Background: a small progressive-cavity pump meters one half of a two-part glue, nominally 0.12 ml a turn. Its drive shaft turns on a fixed axis, but the pumping element must orbit 0.5 mm off that axis. Heights count from the stator's lower end.

1. Stator: rubber, 24 mm long, with a two-start slot of 12 mm pitch. The slot's ends are 4.7 mm round, with centres 2 mm apart. The element should be 0.3 mm thicker than the slot.
2. Drive shaft: a 5 mm socket from 77 to 83.5 mm, with a 2 mm cross pin at 80 mm.
3. In between: a 10 mm bore full of glue, with no corners where it could cure.
4. Torque up to 0.7 N m, speed up to 120 rpm.
5. Fillers in the glue are abrasive.
6. 400 pieces a year.

The stator sets the screw: a 5 mm circle, 0.5 mm off the axis, winding once in 6 mm. It is 25 mm long, so it passes the stator's end by 1 mm.

A moving joint between screw and shaft would trap glue. Instead one piece includes a shank that bends as the screw orbits. It is 2.2 mm thick over 47 mm. Bending is at most 3 × 200,000 × 2.2 × 0.5 / 47² = 300 MPa, and 0.7 N m adds 335 MPa of shear. At 120 rpm a million turns pass in 140 hours, so both ends run out in 2 mm fillets and the surface is polished.

The steel is 420 stainless, turned, then hardened to 48 HRC and ground. That serves the shank's strength and the wear from fillers alike. The neck above the screw is 3.8 mm, just inside the 4 mm core that all its sections share. The head is 4.98 mm with a 2.1 mm cross hole.

The model, in CadQuery:

```python
"""Rotor. A circle that winds once round the axis in half the stator's pitch, in one piece with the flexible shank on which it orbits and the head that is pinned in the drive shaft."""

import cadquery as cq

PLAY = 0.04  # running and slip fits; comes off the shaft
STATOR_BLOCK_H = 40
PUMP_BLOCK_H = 62
BEARING_HOUSING_Z = STATOR_BLOCK_H + PUMP_BLOCK_H
ROTOR_D = 5
ECCENTRICITY = 0.5
STATOR_PITCH = 12
STATOR_L = 24
STATOR_Z = STATOR_BLOCK_H - STATOR_L
ROTOR_L = 25
ROTOR_NECK_D = 3.8
ROTOR_HEAD_D = 5
ROTOR_PIN_D = 2
FLEX_D, FLEX_Z, FLEX_FILLET = 2.2, (27.5, 74.5), 2  # the rotor's flexible shank, from its tip
ROTOR_PIN_Z = -6
ROTOR_EYE_Z = BEARING_HOUSING_Z + ROTOR_PIN_Z - STATOR_Z
ROTOR_TOP = ROTOR_EYE_Z + 3.3

head, middle = ROTOR_HEAD_D - PLAY / 2, sum(FLEX_Z) / 2

shank = (
    cq.Workplane("XZ")
    .polyline([
        (0, ROTOR_L),
        (ROTOR_NECK_D / 2, ROTOR_L),
        (ROTOR_NECK_D / 2, middle),
        (head / 2, middle),
        (head / 2, ROTOR_TOP),
        (0, ROTOR_TOP),
    ])
    .close()
    .revolve(360, (0, 0, 0), (0, 1, 0))
    .faces(">Z").edges().chamfer(0.3)
)
flex = (
    cq.Workplane("XZ")
    .pushPoints([(FLEX_D / 2 + FLEX_FILLET, middle)])
    .slot2D(FLEX_Z[1] - FLEX_Z[0] + 2 * FLEX_FILLET, 2 * FLEX_FILLET, 90)
    .revolve(360, (0, 0, 0), (0, 1, 0))
)
eye = (
    cq.Workplane("XZ", origin=(0, 0, ROTOR_EYE_Z))
    .circle((ROTOR_PIN_D + 0.1) / 2)
    .extrude(ROTOR_HEAD_D / 2, both=True)
)
rotor = (
    cq.Workplane("XY")
    .pushPoints([(ECCENTRICITY, 0)])
    .circle(ROTOR_D / 2)
    .twistExtrude(ROTOR_L, 720 * ROTOR_L / STATOR_PITCH)
)

result = shank.cut(flex).cut(eye).union(rotor)
```
